- Joins twelve motor coils into three phases in star, each of four coils in series, and passes the phases on to three leads.
- Datum: motor axis; angles from +X, counterclockwise as seen from the shaft end.
- Coil ends: 24 pins of 0.6 mm at radius 24.05, 6.2° each side of every 30° position. Twelve plastic posts beside them carry the part.
- Phase leads, AWG 20, at radius 21.3: 246.2°, 276.2° and 306.2°.
- Two sensor leads, 0.9 mm over insulation, pass through at radius 21.3: 45° and 75°.
- Earthed metal: a hub of 32.7 mm diameter inside, a wall of 51.7 mm outside, and a web 6.4 mm behind the posts' ends.
- Glass-cloth tape, 10 mm wide, is wound round the part's rim once it is in place: two turns, 0.25 mm thick in all, standing 2.3 mm out behind the part.
- 2.7 A continuous, 8.1 A peak, 340 V; up to 145 °C, where the coils' thermal switches open.
- Joints must not depend on hand-routed wires. 5,000 a year.

Twenty-four ends joined by loose wires would be slow, and easy to get wrong. An etched FR4 board fixes every connection and solders straight to the pins. It has six layers, with each phase and the star point on an inner layer of its own, so only the pads lie bare. The laminate must be a high-Tg grade, 170 °C: ordinary FR4 softens at 130 to 140 °C.

The ring is 50.4 mm outside and 34 mm inside. That leaves about 0.65 mm to the metal on each side, and 0.7 mm of board outside the pin holes. The holes' edges are then only 1.35 mm from the earthed wall, too near for bare joints at 340 V, so the tape round the rim must not be left out; it clears the wall by 0.4 mm at the board and, as the cast wall narrows, by 0.3 mm at its rear edge. At 1.6 mm thick it spans the 30° between posts and leaves 4.8 mm to the web.

The pin holes are 0.9 mm: with 24 pins to meet at once, each has 0.15 mm of play all round. Phase leads solder into 1.1 mm holes, each in line with one of its coil pins. The sensor leads aren't joined here; they pass through 1.3 mm holes with their insulation on.

CAD program (CadQuery, mm):

```python
"""Connection ring. +Z points to the motor's shaft end; z = 0 is the face toward the web."""

import math
import cadquery as cq

TEETH = 12
TERMINAL_R = 24.05
TERMINAL_ANGLE = 6.2
TOOTH_PITCH = 360 / TEETH
RING_D, RING_BORE, RING_THICKNESS, TERMINAL_HOLE, PHASE_HOLE, SWITCH_LEAD_HOLE = 50.4, 34, 1.6, 0.9, 1.1, 1.3
LEAD_R, PHASE_TEETH, SWITCH_TEETH = 21.3, (300, 270, 240), (30, 60, 90)  # degrees from +X; each list has one tooth of each phase
PHASE_ANGLES = [tooth + TERMINAL_ANGLE for tooth in PHASE_TEETH]
SWITCH_LEAD_ANGLES = [tooth + TOOTH_PITCH / 2 for tooth in SWITCH_TEETH[:2]]


def polar(radius, degrees):
    return radius * math.cos(math.radians(degrees)), radius * math.sin(math.radians(degrees))


TERMINALS = [polar(TERMINAL_R, tooth * TOOTH_PITCH + side * TERMINAL_ANGLE) for tooth in range(TEETH) for side in (1, -1)]

ring = (
    cq.Workplane("XY")
    .circle(RING_D / 2)
    .circle(RING_BORE / 2)
    .extrude(RING_THICKNESS)
    .pushPoints(TERMINALS)
    .circle(TERMINAL_HOLE / 2)
    .cutThruAll()
)
for angles, hole in ((PHASE_ANGLES, PHASE_HOLE), (SWITCH_LEAD_ANGLES, SWITCH_LEAD_HOLE)):
    ring = ring.pushPoints([polar(LEAD_R, angle) for angle in angles]).circle(hole / 2).cutThruAll()

result = ring
```
